Protect the tip of a quadcopter arm in crashes, and give the craft a foot to land on. Datum: motor axis at the arm's underside; x outward, y away from the frame's middle, z up.

The arm is 6 mm thick and runs at 38° from x. Its tip has edges at x = 11.9 (from y −3.9 to 17.4) and y = 17.4 (from x 11.9 to 8.8), then slopes back to (2.6, 12.4). A window goes through it; the window's outer edge is square to the arm, 10.7 mm from the axis, and straight from 0.5 mm on the −y side of the arm's centreline to 2.2 mm on the other.

The motor's base, 24.9 mm across, sits on top. Screw heads 5.7 mm across stand below at (7.9, −1.0) and (1.0, 7.9).

The floor is at z = −6.5. One foot may carry the whole craft, 7.4 N. The guard goes on from the tip, without tools, and must come off again. Each kit has two of this hand: 4,000 a year.

It has to stretch on, take knocks and spring back, so I mould it in TPU, with 1° of draft on the walls.

The guard is a pocket round the arm's tip. The cavity is 0.1 mm tighter than the arm all round, and the outer walls are about 1.8 mm thick. The sole is 1.4 mm. The roof is 1.2 mm at its edges and 1.9 mm at the raised panel, which covers most of it.

A barb 0.8 mm high on the sole clicks into the arm's window behind its outer edge. It is ramped fully on the way in and over its upper half on the way out. The soft roof lifts to let it pass; the pull that frees it is to be tested.

Roof and rim keep 12.7 mm from the motor axis, which leaves a 25.4 mm circle for the 24.9 mm base. The sole is cut away round the two screw heads.

The foot narrows to about 2.7 × 13 mm at the floor. Under 7.4 N that is 0.2 MPa, which TPU bears easily. A shallow groove runs along the outer wall and leaves 1.2 mm there.

The model, in build123d:

```python
"""Arm guard. For the left rear and right front arms."""

import math
from build123d import *

PLATE_T = 2.5
ARM_T = 6
Z_BOTTOM = 4  # underside of the bottom plate, with the guards' feet on the floor
Z_ARM = Z_BOTTOM + PLATE_T
PLAY = 0.1  # a side, between routed pieces
DRAFT = 1  # on the tall walls of the TPU pieces
GRIP = 0.1
DIAGONAL = 225
ARM_ANGLE = 38
MOTOR_U = DIAGONAL / 2
MOTOR_SEAT = 25.4  # kept clear for the 24.9 base of a 2306 motor
SMALL_STACK = 20  # 20 x 20 M3 board stack
POST_X, POST_Y = 13, 27
M3_HOLE = 3.2
COS, SIN = math.cos(math.radians(ARM_ANGLE)), math.sin(math.radians(ARM_ANGLE))


def from_arm(u, v, *radius):
    """Along and across an arm, to the frame's x and y."""
    return (u * COS - v * SIN, u * SIN + v * COS, *radius)


def to_arm(x, y, *radius):
    return (x * COS + y * SIN, y * COS - x * SIN, *radius)


def flip_y(corners):
    return [(x, -y, *rest) for x, y, *rest in reversed(corners)]


def moved(corners, dx, dy):
    return [(x + dx, y + dy, *rest) for x, y, *rest in corners]


def rounded(corners):
    """The closed wire through the corners, each rounded to its radius."""
    points, edges, spans = [Vector(*c[:2]) for c in corners], [], []
    for k, corner in enumerate(corners):
        point, radius = points[k], corner[2] if len(corner) > 2 else 0
        back, ahead = (points[k - 1] - point).normalized(), (points[(k + 1) % len(points)] - point).normalized()
        half = math.radians(back.get_angle(ahead)) / 2
        spans.append((point + back * (radius / math.tan(half)), point + ahead * (radius / math.tan(half))))
        if radius:
            edges.append(Edge.make_three_point_arc(spans[k][0], point + (back + ahead).normalized() * (radius / math.sin(half) - radius), spans[k][1]))
    return Wire(edges + [Edge.make_line(spans[k - 1][1], spans[k][0]) for k in range(len(spans))])


def profiles(outlines, plane=Plane.XY):
    with BuildSketch(plane) as sketch:
        add([Face(rounded(corners)) for corners in outlines])
    return sketch.sketch


def profile(corners, plane=Plane.XY):
    return profiles([corners], plane)


MOTOR_XY = from_arm(MOTOR_U, 0)
KEY_HALF = 7.25
FORK_U, FORK_V = to_arm(SMALL_STACK / 2, SMALL_STACK / 2)  # the fork's end clears the small stack's screw


def at_x(x, v, radius):
    """Where the line v beside the arm's axis crosses x."""
    return (x, (v + x * SIN) / COS, radius)


def at_y(y, v, radius):
    return ((y * COS - v) / SIN, y, radius)


WAIST_X, WAIST_Y = 22.3, 5.3
SWELL_FROM, SWELL_TO = (53, 5.6), (79, 4.8)
SWELL = (71.8, 6.7)
SHANK = [(*SWELL_FROM, 20), (*SWELL, 2), (*SWELL_TO, 10), (96.5, 4.3, 9), (106.8, 12, 1.5), (110.8, 8.3, 2), (114.2, 8.3, 2)]
TIP = [(11.9, -3.9, 3), (11.9, 17.4, 1.5), (8.8, 17.4, 1.5), (2.6, 12.4, 1.5), (-2.1, 11.6, 1.2)]  # from the motor's axis, in the frame's x and y
EAR_U, EAR_V = to_arm(POST_X, POST_Y)
EAR_SLOT, EAR_EDGE = 3.4, 17.2  # open toward the middle, so that the arm slides off the standoff's screw
SHOULDER = (19.5, 28.3)
ROOT_X = 6.9
LEDGE_U = 123.2  # square to the arm, for the guard's barb
ARM_ROOT = [  # in the frame's x and y
    (*SHOULDER, 2), at_y(31.5, EAR_EDGE, 1.5), at_x(ROOT_X, EAR_EDGE, 0.6), at_x(ROOT_X, EAR_V + EAR_SLOT / 2, 0.6),
    from_arm(EAR_U + EAR_SLOT / 2, EAR_V + EAR_SLOT / 2, 1.6), from_arm(EAR_U + EAR_SLOT / 2, EAR_V - EAR_SLOT / 2, 1.6), at_x(ROOT_X, EAR_V - EAR_SLOT / 2, 1),
    (ROOT_X, 16.5, 1.5), (4, 14, 1.5), (PLAY, 14, 0.6), (PLAY, KEY_HALF + PLAY, 0.6), at_y(KEY_HALF + PLAY, FORK_V + M3_HOLE / 2, 1.5),
    from_arm(FORK_U + M3_HOLE / 2, FORK_V + M3_HOLE / 2, 1.5), from_arm(FORK_U + M3_HOLE / 2, FORK_V - M3_HOLE / 2, 1.5), at_x(KEY_HALF + PLAY, FORK_V - M3_HOLE / 2, 1.3),
    (KEY_HALF + PLAY, PLAY, 0.6), (WAIST_X, PLAY, 0.4), (WAIST_X, WAIST_Y, 2)]
ARM_OUTLINE = flip_y(SHANK)[::-1] + [to_arm(*c) for c in moved(TIP, *MOTOR_XY)] + SHANK[::-1] + [(42, 6.7, 25)] + [to_arm(*c) for c in ARM_ROOT]
GUARD_X, GUARD_SKIN, GUARD_RIM, GUARD_CHAMFER = 13.6, 1.4, 1.1, 0.4
GUARD_PLAN = [(7, -7.7, 0.6), (GUARD_X, -5.4, 0.6), (GUARD_X, 17.3, 0.6), (11.7, 19.2, 0.8), (6, 19.2, 2), (2.3, 14.2, 1), (-4.2, 13, 1.2), (-3.7, 10.6, 0.6), (6.5, -5.6, 0.6)]
GUARD_SOLE_CUT = [(-6, 10.6), (4.6, 11.4, 3), (4.4, 3.8, 0.8), (11.6, 1.8, 2.5), (11.2, -3.9, 2.5), (5, -6), (-6, -6)]
GUARD_ROOF_U = MOTOR_SEAT / 2  # the roof and the rim stand back this far, outside the motor's seat
GUARD_PANEL, PANEL_H = [from_arm(GUARD_ROOF_U + 0.3, -3), (12.1, 17), (11.1, 18), (6.8, 18), from_arm(GUARD_ROOF_U + 0.3, 8.9)], 0.7
FOOT = [(4.6, -GUARD_SKIN), (6.2, -Z_ARM), (8.9, -Z_ARM), (GUARD_X, -GUARD_SKIN)]  # x and height
FOOT_SIDE = [(2.6, -GUARD_SKIN), (5, -Z_ARM), (18.3, -Z_ARM), (19.2, -GUARD_SKIN)]  # y and height
GUARD_GROOVE_R, GUARD_GROOVE_DEPTH = 1.2, 0.6
BARB_U, BARB_H, BARB_V = LEDGE_U - MOTOR_U, 0.8, (-0.3, 1.9)  # clicks into the window in the arm's tip; the soft roof lifts to let it in and out
BARB = [(BARB_U - 2.4, 0), (BARB_U - 0.9, BARB_H), (BARB_U - 0.4, BARB_H), (BARB_U, BARB_H / 2), (BARB_U, 0)]  # along the arm and height, ramped both ways
DOWN = (Align.CENTER, Align.CENTER, Align.MAX)


def top_rim(part):
    return part.faces().sort_by(Axis.Z)[-1].outer_wire().edges()


roof, top = ARM_T - GRIP, ARM_T + GUARD_RIM
with BuildSketch() as pad:
    add(profile([from_arm(u - MOTOR_U, v, r) for u, v, r in ARM_OUTLINE]))
    offset(amount=-GRIP)
with BuildSketch(Plane.XY.offset(roof)) as motor_room:
    add(pad.sketch)
    with Locations(Rot(0, 0, ARM_ANGLE) * Pos(GUARD_ROOF_U + GRIP, 0)):
        Rectangle(40, 40, align=(Align.MAX, Align.CENTER), mode=Mode.INTERSECT)
    Circle(MOTOR_SEAT / 2)
with BuildPart() as underside:
    extrude(profile(FOOT, Plane.XZ), amount=-30)
    extrude(profile(FOOT_SIDE, Plane.YZ), amount=30, mode=Mode.INTERSECT)
    Box(50, 50, GUARD_SKIN, align=DOWN)
    extrude(profile(GUARD_PLAN), amount=-Z_ARM, taper=DRAFT, mode=Mode.INTERSECT)
    extrude(profile(GUARD_SOLE_CUT), amount=-Z_ARM, mode=Mode.SUBTRACT)
with BuildPart() as guard:
    extrude(profile(GUARD_PLAN), amount=top, taper=DRAFT)
    chamfer(top_rim(guard), GUARD_CHAMFER)
    extrude(profile(GUARD_PANEL, Plane.XY.offset(top)), amount=PANEL_H, taper=45)
    extrude(pad.sketch, amount=roof, mode=Mode.SUBTRACT)
    extrude(motor_room.sketch, amount=ARM_T, mode=Mode.SUBTRACT)
    add(underside.part)
    extrude(profile(BARB, Plane(from_arm(0, BARB_V[1]), x_dir=(COS, SIN, 0), z_dir=(SIN, -COS, 0))), amount=BARB_V[1] - BARB_V[0], dir=(SIN, -COS, 0))
    with Locations(Location((GUARD_X + GUARD_GROOVE_R - GUARD_GROOVE_DEPTH, 0, ARM_T / 2), (90, 0, 0))):
        Cylinder(GUARD_GROOVE_R, 50, mode=Mode.SUBTRACT)

result = guard.part
```
